When the coil of a car air-conditioning compressor's clutch is switched on, its field has to pull this piece over a 0.5 mm gap onto the turning pulley, and friction of about 0.3 then passes 34 N m. The pulley's steel face runs from 24 to 57.5 mm radius, with two rings of 4 mm wide slots at 35 and 48.5 mm that steer the field. On the other side three leaf springs hold the piece by 4 mm rivets at 47.8 mm radius, evenly spaced, with heads 7 mm wide and 2.4 mm high that must never touch the pulley, and they pull it back against a hub whose three arms reach 35.6 mm from the axis. It turns at up to 6,000 rpm; 500,000 a year.

The piece has to carry flux and rub, so it is a ring of plain S235 steel, blanked, then ground on the friction face to 4.8 mm. Passing 34 N m at a mean radius of 42 mm needs 34 / (0.3 × 0.042) = 2.7 kN of pull.

A plain ring would let the field short-cut past the pulley's slots. Three arc slots, 5 mm wide at 42 mm radius, lie between the pulley's two rings of slots, so the field has to cross the gap four times and pulls at each crossing.

The slots leave three bridges, and the rivets stand there. Each has a counterbore 7.5 mm wide and 3.2 mm deep, which keeps its head 0.8 mm under the friction face and leaves 1.6 mm of steel to grip.

The ring runs from 29 to 54 mm. Its inner edge overlaps the hub's arms by 6.6 mm, which makes the stop when the clutch is open.

The model, in FreeCAD:

```python
"""Armature. z = 0 is the face toward the hub's flange."""

import math

import FreeCAD as App
import Part
from FreeCAD import Vector

ARMATURE_T = 4.8
ARMATURE_R = (29, 54)
ARMATURE_SLOTS = 42
LEAVES = 3
LEAF_L = 41
RIVET_R = 24.5
RIVET_HOLE = 4.1
RIVET_SINK = (7.5, 3.2)


def flux_slot(radius, width, sweep, height):
    """An arc slot with round ends, centred on +x."""
    half = math.radians(sweep / 2)
    c, s = math.cos(half), math.sin(half)
    r0, r1 = radius - width / 2, radius + width / 2
    tip = (radius * c - width / 2 * s, radius * s + width / 2 * c)
    outer = (Vector(r1 * c, -r1 * s, 0), Vector(r1 * c, r1 * s, 0))
    inner = (Vector(r0 * c, -r0 * s, 0), Vector(r0 * c, r0 * s, 0))
    arcs = [
        Part.Arc(outer[0], Vector(r1, 0, 0), outer[1]),
        Part.Arc(outer[1], Vector(tip[0], tip[1], 0), inner[1]),
        Part.Arc(inner[1], Vector(r0, 0, 0), inner[0]),
        Part.Arc(inner[0], Vector(tip[0], -tip[1], 0), outer[0]),
    ]
    wire = Part.Wire([arc.toShape() for arc in arcs])
    return Part.Face(wire).extrude(Vector(0, 0, height))


armature = Part.makeCylinder(ARMATURE_R[1], ARMATURE_T).cut(
    Part.makeCylinder(ARMATURE_R[0], ARMATURE_T)
)

# the rivets stand at the bridges
slot = flux_slot(ARMATURE_SLOTS, 5, 102, ARMATURE_T)
sink_d, sink_depth = RIVET_SINK
rivet = Part.makeCylinder(RIVET_HOLE / 2, ARMATURE_T, Vector(RIVET_R, LEAF_L, 0)).fuse(
    Part.makeCylinder(sink_d / 2, sink_depth, Vector(RIVET_R, LEAF_L, ARMATURE_T - sink_depth))
)
for k in range(LEAVES):
    angle = k * 360 / LEAVES
    armature = armature.cut(slot.rotated(Vector(0, 0, 0), Vector(0, 0, 1), angle))
    armature = armature.cut(rivet.rotated(Vector(0, 0, 0), Vector(0, 0, 1), angle))

result = armature
Part.show(result)
```
